Two of these guide a gripper's carriage on an anodised beam 25 mm square with edges rounded to 1.5 mm, one from each side; that makes 400 a year. Datum: the beam's axis, at the middle of the seat.

The seat in the carriage is 40 mm long and 35 mm high, closed above and hooked below, with its back wall 17.5 mm from the axis. That wall is 7.5 mm thick, with a 14 mm hole at the datum's height and, 15 mm lower, a clearance hole for an M3 screw from outside. The pair carries about 300 N up or down, and has to resist side load too. Total play on the beam should be 0.1 mm each way. The carriage moves 40 mm, dry or lightly greased, in dusty air. At the end of its travel the beam stops 5 mm short of the seat's front end, and nothing may catch on its edge on the way back.

Acetal runs on anodised aluminium with little or no grease, and milling lets me match each batch to the beam's measured size. The shape is a C: a 4.95 mm web with a 25.04 mm channel, so each slider holds the beam sideways, up and down. Two webs in a 35 mm seat leave 25.1 mm, which is the 0.1 mm asked for sideways; the web is held to ±0.02 mm. Up and down, the slider, 34.94 mm high, can also shift 0.06 mm in its seat when the load overcomes the screw's grip. With a channel 25.1 mm high that would make 0.16 mm, so the channel is 25.04 mm high: 0.04 mm on the beam and 0.06 mm in the seat are the 0.1 mm asked for. Both heights are held to ±0.02 mm, like the web, so the channel still clears the beam.

Both ends are relieved by 0.5 mm over about 7 mm. The upper and lower faces then bear on their middle 27 mm and never leave the beam, so its edge has nothing to catch. On some 190 mm² for the pair, 300 N is 1.6 MPa.

A boss 13.9 mm across and 5 mm long sits in the carriage's hole and takes the drag of each stroke. The M3 screw only holds the slider in place. Its thread runs along the lower arm, with about 1 mm of acetal on either side.

The model, in build123d:

```python
"""Slider. Its back is z = 0, the beam's axis lies at y = 0, z = 17.5, and its boss points to -Z; X is the way it runs and Y is up."""

from build123d import *

LEAD_IN = 0.3
LEG_L = 40
SLIDER_ROOM = 35
SLIDER_H = 34.94
SLIDER_W = 10
SLIDER_BOSS_D = 13.9
SLIDER_BOSS_L = 5
SLIDER_SCREW_Z = -15
SLIDER_RELIEF = 0.5  # both ends stand clear, so the faces that bear stay on the profile at full stroke
SLIDER_RELIEF_L = 7
SLIDER_RELIEF_R = 2
GUIDE_PLAY = 0.1  # sliders are milled to the measured size of each batch of profile
PROFILE = 25
SLIDER_WEB = (SLIDER_ROOM - PROFILE - GUIDE_PLAY) / 2
SLIDER_CHANNEL_H = PROFILE + GUIDE_PLAY - (SLIDER_ROOM - SLIDER_H)  # the slider's shift in its seat is part of the play
ON_BASE = (Align.CENTER, Align.CENTER, Align.MIN)


def revolved(*corners):
    """A solid of revolution about Z from its (diameter, z) corners."""
    with BuildPart() as solid:
        with BuildSketch(Plane.XZ):
            with BuildLine():
                Polyline([(d / 2, z) for d, z in corners], close=True)
            make_face()
        revolve(axis=Axis.Z)
    return solid.part


def mouth(d, lead=LEAD_IN):
    return (0, 0), (d + 2 * lead, 0), (d, -lead)


def flat_hole(d, depth):
    """A hole with a lead-in and a flat floor, or a through hole; it goes down Z from its mouth."""
    return revolved(*mouth(d), (d, -depth), (0, -depth))


def facing(origin, outward):
    """The place of a hole or a screw head on a face that looks that way."""
    return Location(Plane(origin, z_dir=outward))


with BuildPart() as slider:
    Box(LEG_L, SLIDER_H, SLIDER_W, align=ON_BASE)
    with Locations((0, 0, SLIDER_WEB)):
        Box(LEG_L, SLIDER_CHANNEL_H, SLIDER_W, align=ON_BASE, mode=Mode.SUBTRACT)
    with BuildSketch(Plane.XY.offset(SLIDER_WEB - SLIDER_RELIEF)), GridLocations(LEG_L, 0, 2, 1):
        RectangleRounded(2 * SLIDER_RELIEF_L, SLIDER_CHANNEL_H + 2 * SLIDER_RELIEF, SLIDER_RELIEF_R)
    extrude(amount=SLIDER_W, mode=Mode.SUBTRACT)
    with BuildSketch():
        Circle(SLIDER_BOSS_D / 2)
    extrude(amount=-SLIDER_BOSS_L)
    chamfer(slider.edges().sort_by(Axis.Z)[0], LEAD_IN)
    with Locations(facing((0, SLIDER_SCREW_Z, 0), (0, 0, -1))):
        add(flat_hole(3, SLIDER_W), mode=Mode.SUBTRACT)

result = slider.part
```
